A machine vise is lowered by hand over a fixed pivot in its iron base and turns on it. This part is that pivot. Heights are from the seat that the base offers it.

- Base: bore 20 H6, running 38 mm down from the seat and open below, with a 1 mm chamfer at the top. The seat is flat, 28 mm in diameter.
- Vise: bore 25 H7, from 4 to 19 mm above the seat. Diametral play 0.01 to 0.06 mm.
- Side load 5 kN from the vise.
- The pivot must stay put when the vise is lifted, yet be replaceable when worn.
- Greased, with coolant and fine chips about.
- 1,000 a year.

Two plain diameters on one axis make this a turned part. It sees sliding wear and grit, so I use 16MnCr5, case-hardened and then ground on both diameters.

The head is 24.98 mm, which leaves 0.02 to 0.041 mm of play in the H7 bore. It rises 16 mm, so 12 mm enters the vise, and a 1 mm chamfer helps the vise find it.

The shank is 20.03 mm, a press fit that needs no fastener. It is 30 mm long in a 38 mm bore, so a drift from below can push it out. A 15 degree lead, 2 mm long, starts it straight.

Under the shoulder a relief 0.3 mm deep lets the grinding wheel run out and the shoulder seat fully. This is the weakest section, 19.43 mm across and 10.9 mm below the middle of the load: 5,000 x 10.9 / 720 = 76 MPa, which is low for this steel.

The model, in FreeCAD:

```python
"""Pivot pin. z = 0 is the shoulder."""

from math import cos, radians, tan

import FreeCAD as App
import Part
from FreeCAD import Vector

BORE_D = 20
PIN_D, PIN_H, PIN_CHAMFER = 24.98, 16, 1
CENTRE_D, CENTRE_ANGLE = 9, 118
SHANK_D, SHANK_L = BORE_D + 0.03, 30  # press fit
RELIEF_W, RELIEF_DEPTH, RELIEF_R = 2.5, 0.3, 0.8  # DIN 509 E
LEAD_L, LEAD_ANGLE = 2, 15
CENTRE_DEPTH = CENTRE_D / 2 / tan(radians(CENTRE_ANGLE / 2))

shank, head, slope = SHANK_D / 2, PIN_D / 2, tan(radians(LEAD_ANGLE))
root = shank - RELIEF_DEPTH

outline = Part.makePolygon([
    Vector(root + RELIEF_R, 0, 0),
    Vector(head, 0, 0),
    Vector(head, 0, PIN_H - PIN_CHAMFER),
    Vector(head - PIN_CHAMFER, 0, PIN_H),
    Vector(0, 0, PIN_H),
    Vector(0, 0, -SHANK_L),
    Vector(shank - LEAD_L * slope, 0, -SHANK_L),
    Vector(shank, 0, LEAD_L - SHANK_L),
    Vector(shank, 0, -RELIEF_W),
    Vector(root, 0, RELIEF_DEPTH / slope - RELIEF_W),
    Vector(root, 0, -RELIEF_R),
])
mid = RELIEF_R * (1 - cos(radians(45)))
relief_arc = Part.Arc(
    Vector(root, 0, -RELIEF_R),
    Vector(root + mid, 0, -mid),
    Vector(root + RELIEF_R, 0, 0),
).toShape()
section = Part.Face(Part.Wire(outline.Edges + [relief_arc]))
pin = section.revolve(Vector(0, 0, 0), Vector(0, 0, 1), 360)

centre = Part.makeCone(0, CENTRE_D / 2, CENTRE_DEPTH, Vector(0, 0, PIN_H - CENTRE_DEPTH))
result = pin.cut(centre)
Part.show(result)
```
